A laboratory oven's case, 590 deep and 500 high, needs its left wall, which also has the door's hinge bracket on its front; 400 are made a year. Measured in from the wall's outer face and up from its lower edge, the bracket, 25.4 wide, has M8 bolts 16 in, at 188 and 380 up, which pass into a steel bar behind the front that takes the door's 2 kN pull. The door opening begins 34 in, the 1.21 thick roof meets the wall in 45° mitres at front and rear, a floor flange lies against the inside with screws 13 up, at 70, 295 and 520 from the front, whose toothed washers earth the wall of this mains oven, the back panel's screws sit 18 in, at 62, 258 and 454 up, and insulation starts 3 mm inside the outer face, which is wiped with alcohol.

The wall must close the case and give the hinge bracket a flat seat, but the bar behind takes the door's pull. The sheet is only clamped between bracket and bar, so 1.21 mm DC01 steel is enough. It is laser cut, bent, welded to the roof and only then powder coated against daily wiping, as powder would stop the spot welds.

Front and rear flanges are 34 wide: the front one reaches the door opening and leaves room round the 25.4 bracket. The bracket's holes are 9 mm for M8. At the top a lap 22 wide turns in under the roof for spot welds, and it stops 2.9 short of front and rear to clear the roof's flanges. The flanges themselves are cut at 45° to meet the roof's.

The three floor screws pass through 5.5 holes. Round these the outer face is masked from the powder, so that the toothed washers touch bare steel and earth the wall. The rear flange has 3.2 pilots for tapping screws, so the back panel needs no nuts. The sheet stays 1.8 clear of the insulation.

The model, in build123d:

```python
"""Left side.

The origin is where the chamber's axis meets the front: 216 in from the wall's outer face and 284 above its lower edge.
Y runs to the rear and Z up. The wall is drawn on the right, then mirrored to the left.
"""

from build123d import *

CASE_W, CASE_H, CASE_D = 432, 500, 590
SKIN = 1.21
SEAM = 0.5
STILE = 34
LAP = 22
EDGE_BREAK, SHORT_EDGE = 0.3, 50  # welded mitres and screw holes are shorter, and stay square
FOOT_H = 32
HALF = CASE_W / 2
TOP = FOOT_H + CASE_H
MID = TOP - HALF  # height of the chamber's axis
MOUTH = HALF - STILE
SIDE_SCREWS = [(y, FOOT_H + 13) for y in (70, CASE_D / 2, CASE_D - 70)]
BACK_EDGE, BACK_ROWS = 198, (-222, -26, 170)  # clear of the mitres
PILOT = 3.2
CASE_CLEAR = 5.5
M8_CLEAR = 9
PIVOT_X = 200
BOLT_Z = 96
CUT = Mode.SUBTRACT


def folded(points, t, r=None):
    """Section of a bent sheet or bar, about its middle line."""
    with BuildSketch() as section:
        with BuildLine():
            FilletPolyline(*points, radius=(r or t) + t / 2)
        trace(line_width=t)
    return section.sketch


def brushed(sheet, t, size, also=()):
    """A sheet piece with its long cut edges, and any short ones named in "also", broken on both faces."""
    cut = sheet.faces().filter_by(lambda f: f.area < t * f.outer_wire().length / 2)
    return chamfer(cut.edges().filter_by(lambda e: e.length > SHORT_EDGE or e in also), size) if size else sheet


def panel_section():
    mid = HALF - SKIN / 2
    return folded([(MOUTH, SKIN / 2), (mid, SKIN / 2), (mid, CASE_D - SKIN / 2), (MOUTH, CASE_D - SKIN / 2)], SKIN)


def side_panel(holes, d, edge):
    mid, low, inset = HALF - SKIN / 2, FOOT_H - MID, 2 * SKIN + SEAM
    with BuildPart() as side:
        with BuildSketch(Plane.XY.offset(low)):
            add(panel_section())
        extrude(amount=CASE_H - SKIN - inset)
        split(bisect_by=Plane((0, 0, 0), z_dir=(1, 0, -1)))
        with BuildSketch(Plane.XZ.offset(-inset)):  # lap, spot welded under the top
            add(folded([(mid, low), (mid, mid - SKIN), (HALF - LAP, mid - SKIN)], SKIN))
        extrude(amount=2 * inset - CASE_D)
        with BuildSketch(Plane.XZ), Locations(holes):
            Circle(d / 2)
        extrude(amount=-SKIN, mode=CUT)
        with BuildSketch(Plane.YZ), Locations([(y, z - MID) for y, z in SIDE_SCREWS]):
            Circle(CASE_CLEAR / 2)
        extrude(amount=HALF, mode=CUT)
        with BuildSketch(Plane.XZ.offset(-CASE_D)), Locations([(BACK_EDGE, z) for z in BACK_ROWS]):  # for the back panel
            Circle(PILOT / 2)
        extrude(amount=SKIN, mode=CUT)
    return brushed(side.part, SKIN, edge)


edge = EDGE_BREAK

result = side_panel([(PIVOT_X, -BOLT_Z), (PIVOT_X, BOLT_Z)], M8_CLEAR, edge).mirror(Plane.YZ)
```
